- Job: joins a trailing wheel to its swivel stem, under the tail of a robotic mower. It turns endlessly and drops 10 mm when the tail is lifted.
- Datum: the swivel axis and the ground.
- Stem: steel, 9.8 mm across, lower end at 89 mm, rising through a bush whose 18 mm flange has its underside at 103 mm. The part bears on that flange and must be fast on the stem.
- Wheel: 80 mm across, 34 mm wide, hub 36.8 mm long, on a 6 mm pin 28 mm behind the swivel axis and 40 mm above the ground.
- Room: more than 20 mm from the swivel axis, nothing may rise above 91 mm, where a hatch's ribs pass.
- Load: 63 N up through the wheel, when someone leans on the mower.
- Wet grass, mud, frost; clippings must not pack round the wheel. 200,000 a year.

The trail turns 63 N into 63 x 28 = 1.8 N m at the stem. I shoot glass-filled nylon round the stem's end: no fastener can loosen, and 14 mm of grip keeps the pressure at about 6 MPa. On a smooth stem, though, only the nylon's shrinkage would keep fork and wheel from sliding off when the tail is lifted, and nylon swells in the wet and creeps. So I ask the stem's designer for a groove 3 mm wide and 0.5 mm deep halfway up the grip, from 94.5 to 97.5 mm, and the nylon fills it. The groove's shoulder, 15 mm², takes even a 100 N tug on a stuck wheel at about 7 MPa.

The fork is a hood 45 mm wide with 3.2 mm walls. Its top stays at 89 mm, under the hatch's ribs. Only a round boss, 17 mm across, climbs on to the bush's flange at 103 mm.

The side walls reach down to 30 mm round the pin and are cut away elsewhere. The front wall ends at 58 mm and the rear is open up to 80 mm, so clippings fall out. There is 5.8 mm over the wheel and about 0.65 mm at each end of its hub.

The walls lean 1.2°, so the hood draws straight down. A pin from each side of the mould forms the 6.1 mm axle holes.

The part in CadQuery (millimetres):

```python
"""Caster fork."""

import math
import cadquery as cq

DRAFT = 1.0
CASTER_R = 40
TRAIL = 28
TAIL_FLOOR = (156, 104)  # the mower's floor over the casters: where it begins, measured from the drive axle (not used here), and the height of its underside
STEM_D, STEM_Z = 9.8, (89, 148)  # it drops freely in its bushes, with 0.2 of play
STEM_LOCK = (94.5, 97.5, 0.5)  # the groove in the stem that the fork's nylon fills: from, to, depth
STEM_BUSH = (10, 12, 9, 18, 1)  # bush, as pressed into its 12 H7 seat: bore, outside, length, flange, its thickness
FORK, FORK_Y, FORK_TOP, FORK_WALL = (45, 70, 5), 17, 89, 3.2
FORK_SIDE = [(-50, 58), (-15, 58), (-8, 52), (19, 30), (37, 30), (47, 80), (80, 80)]  # lower edge (y, z)
PIN_D = 6


def lean(depth, angle=DRAFT):
    """What a drafted face loses over its depth."""
    return abs(depth) * math.tan(math.radians(angle))


def oblong(size, z=0, at=(0, 0), grow=0):
    """A rectangle (width, length, corner) with round corners, at height z."""
    width, length, corner = size
    return (
        cq.Sketch()
        .rect(width + 2 * grow, length + 2 * grow)
        .vertices()
        .fillet(corner + grow)
        .moved(cq.Location((*at, z)))
    )


FORK_BOSS = TAIL_FLOOR[1] - STEM_BUSH[4]
FORK_FOOT, FORK_DRAFT = 28, 1.2


def fork_body(inset):
    knee = FORK_TOP - 3 - inset / 2
    narrow = -inset - lean(knee - FORK_FOOT, FORK_DRAFT)
    return (
        cq.Workplane("XY")
        .placeSketch(
            oblong(FORK, FORK_FOOT, (0, FORK_Y), -inset),
            oblong(FORK, knee, (0, FORK_Y), narrow),
            oblong(FORK, FORK_TOP - inset, (0, FORK_Y), narrow - 2.5 + inset * 0.7),
        )
        .loft(ruled=True)
    )


def fork_sole():
    side = (
        cq.Sketch()
        .polygon([*FORK_SIDE, (FORK_SIDE[-1][0], 0), (FORK_SIDE[0][0], 0), FORK_SIDE[0]])
        .vertices(cq.selectors.NearestToPointSelector((*FORK_SIDE[2], 0)))
        .fillet(10)
        .reset()
        .vertices(cq.selectors.BoxSelector((18, 29, -1), (38, 31, 1)))
        .fillet(9)
        .reset()
    )
    return cq.Workplane("YZ").placeSketch(side).extrude(50, both=True)


def stem():
    r, (low, high) = STEM_D / 2, STEM_Z
    start, end, deep = STEM_LOCK
    return (
        cq.Workplane("XZ")
        .polyline([
            (0, low), (r - 0.6, low), (r, low + 0.6),
            (r, start), (r - deep, start), (r - deep, end), (r, end),
            (r, high), (0, high),
        ])
        .close()
        .revolve(360, (0, 0, 0), (0, 1, 0))
    )


boss_r, boss_foot = (STEM_BUSH[0] + 7) / 2, FORK_TOP - 1
boss_h = FORK_BOSS - boss_foot
boss = cq.Solid.makeCone(boss_r + lean(boss_h), boss_r, boss_h, cq.Vector(0, 0, boss_foot))

pin = cq.Workplane("YZ", origin=(0, TRAIL, CASTER_R)).circle((PIN_D + 0.1) / 2).extrude(30, both=True)

result = (
    fork_body(0)
    .union(cq.Workplane(obj=boss))
    .cut(fork_body(FORK_WALL))
    .cut(fork_sole())
    .cut(stem())
    .cut(pin)
)
```
